A rack for one long steel tube is rolled out by hand on three floor tracks, then clamped. This piece joins the rollers of one track to the rack's frame. Sizes run from the tube's axis (x) and the concrete (z).

- Two bought rollers, 100 mm in diameter on M20 studs, have their axles at x = -270 and 415, z = 93.
- The track is a 40 mm square bar with its top at z = 43. The piece stands beside it, 10 mm clear. The floor sheet's top is at z = 3.
- Frame beams, 60 wide and 120 high, butt against it at x = -80 and 300, with their tops at z = 235. A deck covers x = -305 to 450 at that height.
- An M12 screw at x = -160, z = 25 presses on the track's side.
- Load: about 9 kN down, up to 6 kN on one roller.
- 12 a year.

Rollers, beams, deck and clamp all meet in one upright plane, so a single flat plate does the job. It is laser-cut from 20 mm S235, which welds readily to the beams.

The thickness comes from the threads. The M20 studs screw straight into the plate and get a full diameter of thread, so they need no nuts. The same 20 mm gives the M12 clamp screw 1.7 diameters.

The plate runs from x = -305 to 450, flush with the deck, and from z = 58 to 235. That leaves 25 mm of steel round each stud hole at the ends and below. Only the clamp needs to reach lower, so a tab 60 mm wide goes down beside the track and ends 5 mm above the floor sheet. The threads are cut after welding, so that heat doesn't pull the axles out of line.

The part in build123d (millimetres):

```python
"""Bogie plate. Its tab reaches down beside the track, for the screw that clamps the rack in place. Drawn lying flat: y is the height above the concrete, the brief's z."""

from types import SimpleNamespace as Sizes
from build123d import *

def row(count, pitch, centre=0):
    return [centre + (k - (count - 1) / 2) * pitch for k in range(count)]


def span(u0, u1, v0, v1):
    return [(u0, v0), (u1, v0), (u1, v1), (u0, v1)]


FLOOR_T = 3
TRACK = 40  # square bar
ROLLER = Sizes(d=100, flange=116, w=60, groove=44, stud=20, x=(-270, 415))
ROLLER_Z = FLOOR_T + TRACK + ROLLER.d / 2
BOGIE_X = (-305, 450)
BOGIE_Z = (58, 235)
BOGIE_T = 20
CLAMP_AT = (-160, 25)
CLAMP_TAB = (60, 8)


def plate(outline, t, *holes, windows=(), slots=()):
    """A flat piece about its middle plane. holes: (diameter, places); windows: ((length, width, radius), places); slots: ((length, width), places)."""
    with BuildPart() as part:
        with BuildSketch():
            with BuildLine():
                Polyline(*outline, close=True)
            make_face()
            for size, spots in windows:
                with Locations(*spots):
                    RectangleRounded(*size, mode=Mode.SUBTRACT)
            for (length, width), spots in slots:
                with Locations(*spots):
                    SlotOverall(max(length, width), min(length, width), rotation=90 * (width > length), mode=Mode.SUBTRACT)
        extrude(amount=t / 2, both=True)
        for d, spots in holes:
            if spots:
                with Locations(*spots):
                    Hole(d / 2)
    return part.part


corners, (x0, x1) = span(*BOGIE_X, *BOGIE_Z), row(2, CLAMP_TAB[0], CLAMP_AT[0])
tab = [(x0, BOGIE_Z[0]), (x0, CLAMP_TAB[1]), (x1, CLAMP_TAB[1]), (x1, BOGIE_Z[0])]

result = plate([corners[0], *tab, *corners[1:]], BOGIE_T, (ROLLER.stud, [(x, ROLLER_Z) for x in ROLLER.x]), (12, [CLAMP_AT]))
```
